Bring the light of an indicator lamp from inside a sealed electronics pod to the roof of a pool cleaner, and keep the pod tight to 2 m depth.

Heights are from the underside of the pod's cover. The lamp stands on a circuit board whose top is at -3.4 mm. The cover has a 5.1 mm hole, in a boss 9 mm across that ends at +7. Above it the outer shell has a hole of 5.6 mm, and its outer face is at +14. The shell is lowered on after your part is in place, and its inner face is at +11.5.

The owner looks at it from above, in sunlight. Chlorinated water reaches everything above the cover. 150,000 a year.

The part must be clear, tough and outdoors for years, so I mould it in UV-stabilised PC. It is a 5 mm rod from -1.5 to +14 mm. Its foot is 1.9 mm above the board, near the lamp, and its top is flush with the roof.

A collar, 8 mm across and 1.5 mm thick, rests on the boss at +7. It sets the height and gives the adhesive a flat ring as well as the bore. Water pressure helps: at 2 m it pushes the collar onto its seat with about 0.4 N. The collar's top at 8.5 mm stays 3 mm below the shell.

A solid 5 mm rod would tend to sink and form voids that scatter the light. A blind hole from below, 2 mm across at its mouth, leaves a wall of about 1.5 mm. It stops 3 mm short of the top, so the pod stays closed. The rod tapers slightly both ways from the collar, where the mould parts.

The model, in build123d:

```python
"""Light pipe."""

from math import radians, tan
from build123d import *

CUT = Mode.SUBTRACT
DRAFT = 0.7
ROOF = 183
POD_WALL = 3
POD_TOP = 169
LAMP_D = 5


def lean(height, draft=DRAFT):
    return abs(height) * tan(radians(draft))


def pin(d, z0, z1, at=(0, 0), draft=DRAFT):
    """A boss or a core pin: d across at z0, and narrower by its draft toward z1."""
    plane = Plane((*at, z0), z_dir=(0, 0, 1 if z1 > z0 else -1))
    if draft:
        return Solid.make_cone(d / 2, d / 2 - lean(z1 - z0, draft), abs(z1 - z0), plane)
    return Solid.make_cylinder(d / 2, abs(z1 - z0), plane)


def outline(*corners):
    """A closed sketch. A corner is a point; a list of two points is an arc through the first to the second, a longer list a spline."""
    with BuildSketch() as sketch:
        with BuildLine():
            here = corners[0]
            for step in (*corners[1:], corners[0]):
                if isinstance(step, list):
                    ThreePointArc(here, *step) if len(step) == 2 else Spline(here, *step)
                    here = step[-1]
                elif step != here:
                    Line(here, step)
                    here = step
        make_face()
    return sketch.sketch


def turned(*corners):
    """An outline of (radius, z) revolved about z."""
    with BuildPart() as solid:
        revolve((Plane.XZ * outline(*corners)).faces(), Axis.Z)
    return solid.part


r, shoulder = LAMP_D / 2, POD_WALL + 4
with BuildPart() as pipe:
    add(turned((0, -1.5), (r - 0.1, -1.5), (r, shoulder), (r + 1.5, shoulder), (r + 1.5, shoulder + 1.5), (r, shoulder + 1.5),
               (r - 0.1, ROOF - POD_TOP), (0, ROOF - POD_TOP)))
    add(pin(2, -1.5, ROOF - POD_TOP - 3), mode=CUT)

result = pipe.part
```
